This panel closes a cleaning robot's back, where users reach switch, socket and drain hose. Datum: floor on the centre line; y rearward, z up.

- M5 screws from behind: tabs at x ±150, y 308, z 190; mast at x ±74, y 268, z 812
- 22 mm devices facing rearward: brake switch x −145, y 318, z 780; charging socket x 200, y 330, z 330
- Hose clip, M5, x 145, y 318, z 827
- Let through: handle, 152 wide, z 915 to 954; suction hose, which swings, x ±90 at z 150, narrowing to ±45 at z 260; 27 mm drain hose, x 145, which comes rearward at z 430 and bends up through the wall to its clip; two 6.4 mm lugs, x −138 and −202, z 211 to 236; blower exhaust, x −150, z 408
- Camera face at y 279, z 884, looking rearward
- Side edges at y 245, lower edge at z 150; top edge 3 mm under a collar, rising rearward at 22° from z 971 at the sides to 992 in the middle; surface flush with its neighbours, leaning forward toward the top
- Splashes; 3,000 a year

Switch, socket, screws and openings all face rearward, so one ABS moulding drawn along y covers the back. Its wall is 3.6 mm.

The surface curves and leans, but panel devices need a flat, upright seat. Each therefore gets a round boss, 48 mm across, with a 22.3 mm hole; the hose clip has one of 30 mm. The bosses are hollow behind, so their nuts clamp an even wall. Where they meet the skin, a 2 mm radius on one side is matched by 5.6 mm on the other, which keeps the thickness through the corner.

The camera looks through a 56 × 15 mm slot in a sunken field. That brings the wall to about 1 mm from its face, so the edges stay out of view.

Tapered wells take the screws in to tabs and mast. The exhaust leaves through three 40 × 8 mm slots.

CAD program (FreeCAD, mm):

```python
"""Rear cover."""

import math
import FreeCAD as App
import Part
from FreeCAD import Vector

SIDES = (1, -1)
UP = Vector(0, 0, 1)
RIGHT = Vector(1, 0, 0)
REAR = Vector(0, 1, 0)
FAR = 600
T6 = 6.35
CLEARANCE = {3: 3.4, 4: 4.5, 5: 5.5, 6: 6.6, 8: 9}
WIDEST_Y = 20
HEAD_TILT = 22
HULL = [(100, 0, 296, -382, 335, 2.9, 4.5), (250, 1, 293, -376, 335, 2.85, 4.5), (400, 4, 288, -368, 333, 2.75, 4.4), (560, 10, 281, -354, 326, 2.6, 4.2),
        (720, 16, 267, -333, 313, 2.35, 3.7), (873, HEAD_TILT, 247, -300, 295, 2.15, 3), (950, 25, 235, -280, 284, 2.1, 2.7)]
HEAD = App.Placement(Vector(0, 0, 881.6), App.Rotation(RIGHT, HEAD_TILT))
SHELL_TOP = -8.5  # in HEAD
SHELL_WALL = 3.6
INSIDE_R = 2
OUTSIDE_R = INSIDE_R + SHELL_WALL
GAP = 0.6
REAR_SEAM_Y = 245
REAR_LOW = 150
REAR_CAMERA_Z, REAR_FIELD_Y, DRAIN_BOSS = 884, 284, 30
RELEASE_AT, CHARGE_SOCKET_AT, PANEL_BOSS, PANEL_HOLE = (-145, 318, 780), (200, 330, 330), 48, 22.3  # brake release and charging socket, to IEC 60947-5-1
SHELF_Z = 450
MAST_Y = 262
MAST_BACK = MAST_Y + T6
TAB_HOLES = (190, 152)
REAR_TAB = (150, 308)
PEDAL_X = -170
PEDAL_Z = 222
PEDAL_LUG_X = 32
FULL_LEVEL = 797
DRAIN_PORT = (145, 171)
BLOWER = (-140, 176)
EXHAUST = (-10, 66, -42)


def oblong(u, v, width, height, radius=0):
    return [(u + a * width / 2, v + b * height / 2, radius) for a, b in ((-1, -1), (1, -1), (1, 1), (-1, 1))]


def outline(corners, y=0):
    """A closed wire of lines and arcs through the corners (x, z, radius), square to y."""
    points = [Vector(c[0], y, c[1]) for c in corners]
    turns = []
    for k, corner in enumerate(corners):
        at = points[k]
        u = (at - points[k - 1]).normalize()
        v = (points[(k + 1) % len(points)] - at).normalize()
        half = u.getAngle(v) / 2
        radius = corner[2] if corner[2:] else 0
        reach = radius * math.tan(half)
        middle = at + (v - u).normalize() * (radius / math.cos(half) - radius)
        turns.append((at - u * reach, middle, at + v * reach))
    edges = []
    for (start, middle, end), following in zip(turns, turns[1:] + turns[:1]):
        if (end - start).Length > 1e-6:
            edges.append(Part.Arc(start, middle, end).toShape())
        if (following[0] - end).Length > 1e-6:
            edges.append(Part.LineSegment(end, following[0]).toShape())
    return Part.Wire(edges)


def prism(corners, start, end):
    return Part.Face(outline(corners, start)).extrude(REAR * (end - start))


def holes(seats, d, depth=22):
    return [Part.makeCylinder(d / 2, depth + 0.5, place - REAR * depth, REAR) for place in seats]


def oval(half, front, rear, mid, n_front, n_rear, inset=0):
    """Points round a full oval, from the middle of its front on, moved in by inset."""
    points = []
    for k in range(48):
        t = math.radians(-90 + 7.5 * k)
        c, s = math.cos(t), math.sin(t)
        n, reach = (n_rear, rear - mid) if s > 0 else (n_front, mid - front)
        r = (abs(c) ** n + abs(s) ** n) ** (-1 / n)
        normal = Vector(math.copysign(abs(c) ** (n - 1), c) / half, math.copysign(abs(s) ** (n - 1), s) / reach, 0).normalize()
        points.append(Vector(half * r * c, mid + reach * r * s, 0) - normal * inset)
    return points


def tilted_ring(points, z, tilt):
    slope = math.tan(math.radians(tilt))
    curve = Part.BSplineCurve()
    curve.interpolate(Points=[Vector(p.x, p.y, z + p.y * slope) for p in points], PeriodicFlag=True, Parameters=[float(k) for k in range(len(points) + 1)])
    return Part.Wire([curve.toShape()])


WELL_D, WELL_WALL, WELL_FLOOR, WELL_R = 12, 2.5, 3, 1
# where the screws' heads bear, all facing the rear
REAR_COVER_SEATS = [place for s in SIDES for place in (Vector(s * REAR_TAB[0], REAR_TAB[1] + WELL_FLOOR, TAB_HOLES[0]), Vector(s * 74, MAST_BACK + WELL_FLOOR, 812))]
REAR_PANEL_SEATS = [Vector(*at) for at in (RELEASE_AT, CHARGE_SOCKET_AT)]
DRAIN_CLIP_SEAT = Vector(DRAIN_PORT[0], 318, FULL_LEVEL + 30)  # the hose's mouth hangs above the full level


def hull(inset=0):
    """The body's skin, or a surface that far inside it."""
    rings = [tilted_ring(oval(half, front, rear, WIDEST_Y, n, m, inset), z, tilt) for z, tilt, half, front, rear, n, m in HULL]
    return Part.makeLoft(rings, True, False, False, 8)


def camera_field(wall):
    floor = REAR_FIELD_Y - wall
    levels = ((floor, wall), (REAR_FIELD_Y + 40, 6 + wall))
    field = Part.makeLoft([outline(oblong(0, REAR_CAMERA_Z, 96 + 2 * grown, 32 + 2 * grown, 10 + grown), y) for y, grown in levels], True, True)
    return field.makeFillet(INSIDE_R + wall, [e for e in field.Edges if abs(e.CenterOfMass.y - floor) < 1e-3])


def stubs(seats, d, face, end, radius, draft):
    """Round bodies, d across at a face with a rounded rim, widening toward end by the draft."""
    grown = d / 2 + abs(end - face) * math.tan(math.radians(draft))
    body = Part.Face(outline([(0, face), (d / 2, face, radius), (grown, end), (0, end)])).revolve(Vector(0, 0, 0), UP, 360)
    turn = App.Rotation(RIGHT, -90) * App.Rotation(UP, 90)
    return [body.transformed(App.Placement(place, turn).toMatrix()) for place in seats]


def rear_bosses(wall):
    """The upright seats of drain clip, brake release and charging socket."""
    return [boss for seats, d in (([DRAIN_CLIP_SEAT], DRAIN_BOSS), (REAR_PANEL_SEATS, PANEL_BOSS)) for boss in stubs(seats, d - 2 * wall, -wall, -45, OUTSIDE_R - wall, 5)]


def blended(shape, before, radius):
    """The shape with a fillet on every edge that lies on no edge of the shapes before."""
    old = Part.Compound([e for s in before for e in s.Edges])
    edges = []
    for e in shape.Edges:
        middle = e.valueAt((e.FirstParameter + e.LastParameter) / 2)
        if old.distToShape(Part.Vertex(middle))[0] > 0.01:
            edges.append(e)
    return shape.makeFillet(radius, edges)


def with_bosses(skin, bosses, radius):
    return blended(skin.fuse(bosses).removeSplitter(), [skin, *bosses], radius)


def with_recesses(body, recesses, radius):
    return blended(body.cut(recesses), [body, *recesses], radius)


def rear_cover_forms():
    """Bosses, camera field and screw wells are blended into the wall on both sides"""
    above = Part.makeBox(4 * FAR, 4 * FAR, 2 * FAR, Vector(-2 * FAR, -2 * FAR, SHELL_TOP)).transformed(HEAD.toMatrix())
    below = Part.makeBox(4 * FAR, 4 * FAR, 2 * FAR, Vector(-2 * FAR, -2 * FAR, REAR_LOW - 2 * FAR))
    ahead = Part.makeBox(4 * FAR, 2 * FAR, 4 * FAR, Vector(-2 * FAR, REAR_SEAM_Y + GAP / 2 - 2 * FAR, -2 * FAR))

    outer = with_bosses(hull(), rear_bosses(0), INSIDE_R)
    outer = with_recesses(outer, [camera_field(0)], OUTSIDE_R)
    outer = with_recesses(outer, stubs(REAR_COVER_SEATS, WELL_D, 0, 70, WELL_R, 1.5), WELL_R + WELL_WALL)
    outer = outer.cut([below, ahead, above])
    outer = outer.cut(holes(REAR_COVER_SEATS, CLEARANCE[6], WELL_FLOOR + 1) + holes([DRAIN_CLIP_SEAT], CLEARANCE[5]) + holes(REAR_PANEL_SEATS, PANEL_HOLE))
    openings = [oblong(0, REAR_CAMERA_Z, 56, 15, 3), oblong(0, 936, 166, 48, 4), [(-112, 105), (112, 105), (30, 295, 26), (-30, 295, 26)], oblong(DRAIN_PORT[0], 466, 40, 112, 18),
                *(oblong(PEDAL_X + s * PEDAL_LUG_X, PEDAL_Z + 2, 10, 30, 3) for s in SIDES), *(oblong(BLOWER[0] + EXHAUST[0], SHELF_Z + EXHAUST[2] + 12 * k, 40, 8, 3) for k in (-1, 0, 1))]
    outer = outer.cut([prism(corners, 255, FAR) for corners in openings])  # camera, handle, hoses, pedal lugs, blower exhaust

    room = with_bosses(hull(SHELL_WALL), rear_bosses(SHELL_WALL), OUTSIDE_R)
    room = with_recesses(room, [camera_field(SHELL_WALL), *stubs(REAR_COVER_SEATS, WELL_D + 2 * WELL_WALL, -WELL_FLOOR, 70, WELL_R + WELL_WALL, 1.5)], INSIDE_R)
    return outer, room


outer, room = rear_cover_forms()

result = outer.cut(room)
Part.show(result)
```
